- Joins the head of a tin robot to its chest and shows as a narrow band of contrasting colour between them.
- Datum: middle of the head's lower edge; x forward, y left.
- Head outline: front at x = 10.4; sides at y = ±15 back to x = −10.2; rear at x = −15.7 between y = ±9.5. Its lower edge is turned in 2.4 mm and is 0.25 thick.
- Slots in that edge, 2.8 wide and reaching 1.4 in from the outline: on both sides at x = −1.6, in front at y = ±7.6, at the rear at y = 0.
- Chest top: flat, 2.35 mm below the head, 0.25 thick. Slots 2.6 × 0.45 at (−8, ±6.5), long in x, and at (4.5, 0), long in y.
- The head is already closed on top when the neck goes on. The chest follows and is open from below.
- The toy, 88 g, may be lifted by its head. 50,000 a year.

Access decides this part. With the head closed on top, its fastenings can be reached only from below, through the neck itself. So the floor has a 16 × 14 mm window, and five tabs on the upper edge are folded over the head's turned-in rim through it.

The same window supplies the lower fastening. Three tabs at its edge go down through the chest's slots and are folded back beneath, clamping floor and chest top together. They are reached from inside the open chest.

It is one blank of 0.25 mm DC01, pierced and folded, then tinned and painted in its own colour. The six walls are separate flaps with small gaps at the corners, so each is a simple bend and nothing has to stretch. They start 1 mm inside the head's outline and lean in by 15°. Lifting the toy puts under 1 N on the five upper tabs and on the three lower ones, so 2.4 mm of width is ample.

CAD program (FreeCAD, mm):

```python
"""Neck."""

import math

import FreeCAD as App
import Part
from FreeCAD import Vector

TIN = 0.25
TAB_W = 2.4
TORSO_TOP = 62
CHEST_STEP = 0.5
CHEST_TOP = TORSO_TOP - TIN + CHEST_STEP
HEAD_Z = 64.6
HEAD_FRONT, HEAD_Y, HEAD_SEAM, HEAD_BACK, HEAD_BACK_Y = 10.4, 15, -10.2, -15.7, 9.5
HEAD = [(HEAD_SEAM, -HEAD_Y), (HEAD_FRONT, -HEAD_Y), (HEAD_FRONT, HEAD_Y), (HEAD_SEAM, HEAD_Y), (HEAD_BACK, HEAD_BACK_Y), (HEAD_BACK, -HEAD_BACK_Y)]
LIP_W = 2.4
HEAD_TABS = [(0, 8.6), (1, 7.4), (1, 22.6), (2, 12), (4, 9.5)]  # edge of the outline, distance along it
NECK_IN, NECK_LEAN, NECK_WINDOW = 1, 15, (16, 14)
DOME_X = -3
NECK_TABS = [((-8, -NECK_WINDOW[1] / 2), 90), ((-8, NECK_WINDOW[1] / 2), -90), ((DOME_X + NECK_WINDOW[0] / 2, 0), 180)]  # place, way into the window
UP = Vector(0, 0, 1)


def polar(radius, angle):
    return Vector(radius * math.cos(math.radians(angle)), radius * math.sin(math.radians(angle)), 0)


def left_of(points, by, closed=True):
    """The corners of a parallel line, to the left of the given one."""
    p = [Vector(*q) for q in points]
    normals = [UP.cross(b - a).normalize() for a, b in zip(p, p[1:] + p[:1])]
    pairs = zip(normals[-1:] + normals, normals) if closed else zip(normals[:1] + normals[:-1], normals[:-1] + normals[-2:-1])
    return [q + (m + n) * (by / (1 + m.dot(n))) for q, (m, n) in zip(p, pairs)]


def on_edge(outline, edge, along):
    """A point on an edge of an outline, the edge's direction and the way inward."""
    a, b = Vector(*outline[edge]), Vector(*outline[(edge + 1) % len(outline)])
    way = (b - a).normalize()
    return a + way * along, way, UP.cross(way)


def rounded(points, radii):
    """A polygon with a radius at each corner."""
    points = [Vector(*p) for p in points]
    radii = radii if isinstance(radii, list) else [radii] * len(points)
    corners = []
    for before, p, after, radius in zip(points[-1:] + points[:-1], points, points[1:] + points[:1], radii):
        if not radius:
            corners.append([p])
            continue
        a, b = (before - p).normalize(), (after - p).normalize()
        half = a.getAngle(b) / 2
        setback = radius / math.tan(half)
        middle = p + (a + b).normalize() * (radius / math.sin(half) - radius)
        corners.append([p + a * setback, middle, p + b * setback])
    edges = []
    for corner, following in zip(corners, corners[1:] + corners[:1]):
        if len(corner) == 3:
            edges.append(Part.Arc(*corner).toShape())
        edges.append(Part.LineSegment(corner[-1], following[0]).toShape())
    return Part.Face(Part.Wire(edges))


def bent(points, t, radius):
    """The section of a bent strip: the points run along one face, the metal lies to their left."""
    p = [Vector(*q) for q in points]
    left = [(b - a).cross(c - b).z > 0 for a, b, c in zip(p, p[1:], p[2:])]
    near, far = [radius + t * turn for turn in left], [radius + t * (not turn) for turn in left]
    return rounded(p + left_of(p, t, closed=False)[::-1], [0, *near, 0, 0, *far[::-1], 0])


def strap(at, x, y, points, width, t=TIN, radius=None):
    """A bent strip whose section lies along x and y from a point."""
    z = x.cross(y)
    part = bent(points, t, radius or 0.6 * t).extrude(Vector(0, 0, width))
    part.Placement = App.Placement(at - z * (width / 2), App.Rotation(x, y, z, "XYZ"))
    return part


NECK_H = HEAD_Z - CHEST_TOP

lean, bend = math.tan(math.radians(NECK_LEAN)), 0.35
foot = NECK_IN + NECK_H * lean
floor = left_of(HEAD, foot + (bend + TIN) * math.tan(math.radians(45 - NECK_LEAN / 2)))

w, h = NECK_WINDOW[0] / 2, NECK_WINDOW[1] / 2
window = rounded([(DOME_X - w, -h), (DOME_X + w, -h), (DOME_X + w, h), (DOME_X - w, h)], 1)
neck = rounded(floor, 0).extrude(Vector(0, 0, TIN)).cut(window.extrude(Vector(0, 0, TIN)))
neck = neck.translated(Vector(0, 0, -NECK_H))

straps = []
for edge, (a, b) in enumerate(zip(floor, floor[1:] + floor[:1])):
    _, way, inward = on_edge(HEAD, edge, 0)
    at = (a + b) * 0.5 - inward * (a - Vector(*HEAD[edge])).dot(inward)
    straps.append(strap(at, inward, UP, [(NECK_IN + 0.07 * lean, -0.07), (foot, -NECK_H), (foot + 1, -NECK_H)], (b - a).Length - 0.2, radius=bend))
for edge, along in HEAD_TABS:
    at, _, inward = on_edge(HEAD, edge, along)
    inner = NECK_IN + TIN * math.hypot(1, lean)
    straps.append(strap(at, inward, UP, [(inner + lean, -1), (inner - TIN * lean, TIN), (LIP_W, TIN)], TAB_W))
for at, way in NECK_TABS:
    straps.append(strap(Vector(*at, -NECK_H), polar(1, way), UP, [(-0.4, 0), (0.4, 0), (0.4, -TIN - 0.01), (-1.2, -TIN - 0.01)], TAB_W, radius=TIN / 2))

result = neck.multiFuse(straps).removeSplitter()
Part.show(result)
```
